In a robot's air cleaner, room air enters an upright sheet-metal channel through vents in the outer shell, and the channel must be closed above the vents so that the fan doesn't draw air from the robot's inside. The closure fits between side walls 89 mm apart, a back wall 123.5 mm from the robot's axis and a shell of 200 mm inner radius. Each side wall has a 3.4 mm hole, 150 mm from the axis and 13 mm above the closure's underside, reached only from outside the channel. Two leads come down through it to a sensor and a plasma cell, 160 mm from the axis and 20 mm either side of the middle, in bushes for 10 mm holes; one of the two cleaners has no sensor. Suction is at most 300 Pa; 400 are needed a year.

Suction of 300 Pa on about 60 cm² pulls with less than 2 N, so thin sheet will do: 1.5 mm aluminium 5052-H32, cut by laser, with two bends.

The front edge follows a radius of 199 mm, 1 mm inside the shell. On each side a flange 40 mm long turns up and lies flat against the channel's wall. Each flange holds an M3 clinch nut, so the screws go in from outside, where a driver reaches. Two 10 mm holes take the bushes for the leads; in the cleaner without a sensor, a blind plug closes one.

Ahead of the flanges and behind them, the flat sheet stops 3 mm short of the side walls. That keeps the blank simple, but leaves some 180 mm² open. The gaps of 1 mm at the shell and 0.5 mm at the back wall add some 130 mm², and the unused lead hole 79 mm². The bushes have a bore of 8 mm, so 38 mm² stay open round the plasma cell's lead of 4 mm, and 43 mm² round the sensor's of 3 mm. Unsealed, that makes 390 mm² in the cleaner with a sensor and 430 mm² in the other. The vents, 247 holes of 4 mm, have 3100 mm², so 11 to 12% of the air would come from the robot's inside. So foam strip, 10 mm wide and 5 mm thick, is stuck on top along the free edges. It's set to reach 1 mm too far, so that walls and shell squeeze it, and at the back its ends are notched round the flanges. The blind plug in the unused hole and silicone sealant in the bushes round the leads close the rest.

The model, in OpenSCAD:

```openscad
// Duct lid, placed as in the robot: z runs up the robot's axis, -y points out to the shell, and the underside lies at z = LID_Z.

$fn = 96;

WALL = 3;  // all formed shells
BARREL_R = 203;
DUCT_T = 1.5;
DUCT_HALF = 46;
DUCT_BACK = 122;
LID_Z = 590;
CLINCH_HOLE = 4.2;  // hole for an M3 self-clinching nut

LID_SCREW = [150, LID_Z + 13];
LID_WAY_X = 20;
LID_WAY_OUT = 160;

LID_W = 2 * DUCT_HALF - 6 * DUCT_T;  // flat width between the bends
LIP_H = 19 + DUCT_T / 2;
LIP_L = 40;

// A round cutter below z = 0.
module pin(d, length) {
    translate([0, 0, -length]) cylinder(d = d, h = length);
}

// A place on a duct's side wall, with z pointing away from the duct.
module across(x, out, z) {
    translate([x, -out, z]) rotate([0, sign(x) * 90, 0]) children();
}

module plate() {
    linear_extrude(DUCT_T)
        intersection() {
            circle(BARREL_R - WALL - 1, $fn = 720);
            translate([-LID_W / 2, -DUCT_BACK - 2 - 100]) square([LID_W, 100]);
        }
}

// The space between the centres of the bends, open past the lips' upper edges.
module core() {
    translate([-LID_W / 2, 2 * DUCT_T]) square([LID_W, LIP_H]);
}

// The section of the bent sheet; the inside radius is one thickness.
module bent() {
    difference() {
        offset(r = 2 * DUCT_T) core();
        offset(r = DUCT_T) core();
        translate([-DUCT_HALF, LIP_H]) square([2 * DUCT_HALF, LIP_H]);
    }
}

difference() {
    union() {
        translate([0, 0, LID_Z]) plate();  // foam strip on top closes the gaps along its free edges
        translate([0, -LID_SCREW[0] + LIP_L / 2, LID_Z])
            rotate([90, 0, 0]) linear_extrude(LIP_L) bent();
    }
    for (side = [-1, 1])
        across(side * DUCT_HALF, LID_SCREW[0], LID_SCREW[1])
            translate([0, 0, -1]) pin(CLINCH_HOLE, 3);
    // leads of air sensor and plasma cell; without a sensor, its hole takes a blind plug
    for (x = [-LID_WAY_X, LID_WAY_X])
        translate([x, -LID_WAY_OUT, LID_Z + 3]) pin(10, 4);
}
```
